- Presses three windows onto their foam gaskets from behind a camera's faceplate, and keeps stray light off the lenses.
- Datum: back of the faceplate, on its centre line at the head's underside; y up, z forward.
- Thermal window: 48 x 56, centred at y 153, back face at z 0, clear opening 40 x 48.
- Camera glasses: 34 across at y 86 and 26 across at y 31, back faces at z 3, clear openings 28 and 20.
- Lenses: 17 across, reaching z 2 behind both glasses; the thermal lens ends at z -5.
- Screw holes in the faceplate, for 2.9 mm tapping screws: (±20, 52), (±30, 122), (±30, 176).
- Room: y 11 to 187; at least 40 each side of the middle from y 30 to 184.
- The foams push back with about 130 N in all (estimate).
- Dry, up to 60 °C. 50 a year.

The three windows sit at two depths, which a flat sheet can't reach. Sintered PA12 gives a plate with raised collars in one piece and without a tool, and in black it soaks up stray light.

The 3.5 mm plate bears directly on the thermal window round a 42 x 50 opening, which leaves a 3 mm edge to press on. Collars 3 mm high, 34 and 26 across, reach forward to the camera glasses. Their bores match the clear openings of 28 and 20, so they close round the 17 mm lenses without touching them; the smaller one keeps 1.5 mm. Six screws share the 130 N, about 22 N each, and stand in pairs between and beside the windows to keep the plate from bowing. The outline narrows from 72 mm at the top to 32 at the bottom and follows the windows.

The model, in CadQuery:

```python
"""Window retainer. Presses all three windows on their gaskets; its black collars shade the lenses."""

import cadquery as cq

CUSHION_GAP = 2
CLEAR = {2: 2.4, 3: 3.4, 4: 4.5, 5: 5.5, 6: 6.6}  # clearance holes
FACE_T = 8.5
THERMAL_H = 153
THERMAL_PORT = (40, 48)
PORTS, PORT_LAND, GLASS_LAP, GLASS_T = [(86, 28), (31, 20)], 1.5, 3, 2  # height, diameter
RETAINER_T, RETAINER_SCREWS = 3.5, [(s * x, y) for s in (-1, 1) for x, y in ((20, 52), (30, 122), (30, 176))]


def mirrored(half):
    """The whole outline from its right half, which runs upward."""
    return [*half, *[(-x, y) for x, y in reversed(half)]]


GLASS_Z = FACE_T - PORT_LAND - CUSHION_GAP - GLASS_T

window = (
    cq.Workplane("XY")
    .center(0, THERMAL_H)
    .rect(THERMAL_PORT[0] + 2, THERMAL_PORT[1] + 2)
    .extrude(2 * RETAINER_T, both=True)
    .edges("|Z")
    .fillet(2)
)
screw_holes = (
    cq.Workplane("XY")
    .pushPoints(RETAINER_SCREWS)
    .circle(CLEAR[3] / 2)
    .extrude(2 * RETAINER_T, both=True)
)

retainer = (
    cq.Workplane("XY")
    .polyline(mirrored([(16, 14), (26, 50), (36, 120), (36, 184)]))
    .close()
    .extrude(-RETAINER_T)
    .edges("|Z")
    .fillet(5)
    .cut(window)
    .cut(screw_holes)
)
for height, d in PORTS:
    port = cq.Workplane("XY").center(0, height)
    collar = port.circle(d / 2 + GLASS_LAP).extrude(GLASS_Z)
    bore = cq.Workplane("XY").center(0, height).circle(d / 2).extrude(2 * RETAINER_T, both=True)
    retainer = retainer.union(collar).cut(bore)

result = retainer
```
